This is the magnet body of a spring-closed holding brake in a servo motor, 10,000 a year. Datum: its front mounting face and the axis, z to the rear, y up.

- In front: a pilot, 25.95 across and 1.5 high, and three M3 screws on a 60 circle at -90, 30 and 150 degrees, reaching 6.5 in.
- Behind: three M3 screws in the same places, reaching 8 in.
- The armature's face lies at z = 20.2 and must move 0.2 forward. Hot and at 21.6 V, the magnet has to overcome 246 N.
- Six springs, 5 across and 12.2 long as fitted, push on the armature.
- The coil is 36.6 x 51.4 across and 15.1 long, and is potted.
- A 20 shaft runs through. The bore round the body is 70.
- On top, a connector 11.5 wide runs from the front to z = 18.4 at x = 3, its underside at y = 28. The coil's socket, 5.7 wide, sits beside it at x = -6.2, z = 15.

The body has to carry flux, so it is mild steel. It is round apart from the holes and the top, so it is turned from S235 bar, then milled, tapped and zinc-plated.

It is 68 across and 20 long. The coil's groove runs from 36 to 52 and is 16 deep, which leaves an inner pole from 23 to 36 and an outer one from 52 to 68. I estimate a pull of 440 N hot at 21.6 V, still to be tested.

Six spring pockets, 5.3 across and 12 deep, sit on a 60 circle in the outer pole, with 1.35 of steel on each side. The three M3 holes are tapped right through, as the screws from both ends use 14.5 of the 20 mm. A flat trough, 20 wide and 27.7 from the axis, makes way for connector and socket. A 4 mm hole leads the coil's ends up into it.

The part in FreeCAD (millimetres):

```python
"""Coil body."""

import math
import FreeCAD as App
import Part
from FreeCAD import Vector

FLANGE_L = 10
HOUSING_L = 95
Z_HOUSING = FLANGE_L
Z_PLATE = Z_HOUSING + HOUSING_L
LEAD_IN = 0.5
PLATE_WEB_AT, PLATE_WEB = 9.5, 3.5
BRAKE_PILOT_D, BRAKE_PILOT_H = 26, 1.5
SHAFT_WAY = 23
Z_BRAKE = Z_PLATE + PLATE_WEB_AT + PLATE_WEB
BRAKE_D, BRAKE_L = 68, 20
COIL_GROOVE_D = (36, 52)
COIL_GROOVE_DEEP = 16
BRAKE_CIRCLE, BRAKE_THREAD = 60, 3
SPRINGS = 6
SPRING_POCKET, SPRING_DEEP = 5.3, 12
TROUGH_W, TROUGH_FLOOR = 20, 27.7  # along the coil body's top, for the phase header and the brake's socket
BRAKE_LEAD_HOLE = 4
Z_SOCKETS = 133
BRAKE_SOCKET_AT = -6.2


def polar(radius, angle):
    return radius * math.cos(math.radians(angle)), radius * math.sin(math.radians(angle))


BRAKE_SCREWS = [polar(BRAKE_CIRCLE / 2, 120 * k - 90) for k in range(3)]
SPRING_SEATS = [polar(BRAKE_CIRCLE / 2, 360 / SPRINGS * k) for k in range(SPRINGS)]


def band(bore, outside, z0, z1):
    base = Vector(0, 0, z0)
    return Part.makeCylinder(outside / 2, z1 - z0, base).cut(Part.makeCylinder(bore / 2, z1 - z0, base))


def seat_cut(face, way, depth, seat):
    """A bored seat with its lead-in."""
    r = seat / 2
    base, axis = Vector(0, 0, face), Vector(0, 0, way)
    bore = Part.makeCylinder(r, depth, base, axis)
    return bore.fuse(Part.makeCone(r + LEAD_IN, r, LEAD_IN, base, axis)).removeSplitter()


def brake_lead_way():
    """From the trough's floor into the coil's groove."""
    start = Vector(BRAKE_SOCKET_AT, TROUGH_FLOOR, Z_SOCKETS - Z_BRAKE)
    return Part.makeCylinder(BRAKE_LEAD_HOLE / 2, BRAKE_LEAD_HOLE, start, Vector(0, -1, 0))


r = BRAKE_D / 2
body = Part.makeCylinder(r, BRAKE_L)
body = body.makeChamfer(LEAD_IN, [e for e in body.Edges if isinstance(e.Curve, Part.Circle)])
body = body.cut(Part.makeCylinder(SHAFT_WAY / 2, BRAKE_L))
body = body.cut(seat_cut(0, 1, BRAKE_PILOT_H + LEAD_IN, BRAKE_PILOT_D))
body = body.cut(band(*COIL_GROOVE_D, BRAKE_L - COIL_GROOVE_DEEP, BRAKE_L))
for x, y in SPRING_SEATS:
    body = body.cut(Part.makeCylinder(SPRING_POCKET / 2, SPRING_DEEP, Vector(x, y, BRAKE_L - SPRING_DEEP)))
for x, y in BRAKE_SCREWS:
    # tapped right through: the plate's screws from the front, the counter plate's from the rear
    body = body.cut(Part.makeCylinder(BRAKE_THREAD / 2, BRAKE_L, Vector(x, y, 0)))
body = body.cut(Part.makeBox(TROUGH_W, r, BRAKE_L, Vector(-TROUGH_W / 2, TROUGH_FLOOR, 0)))
body = body.cut(brake_lead_way())

result = body.removeSplitter()
Part.show(result)
```
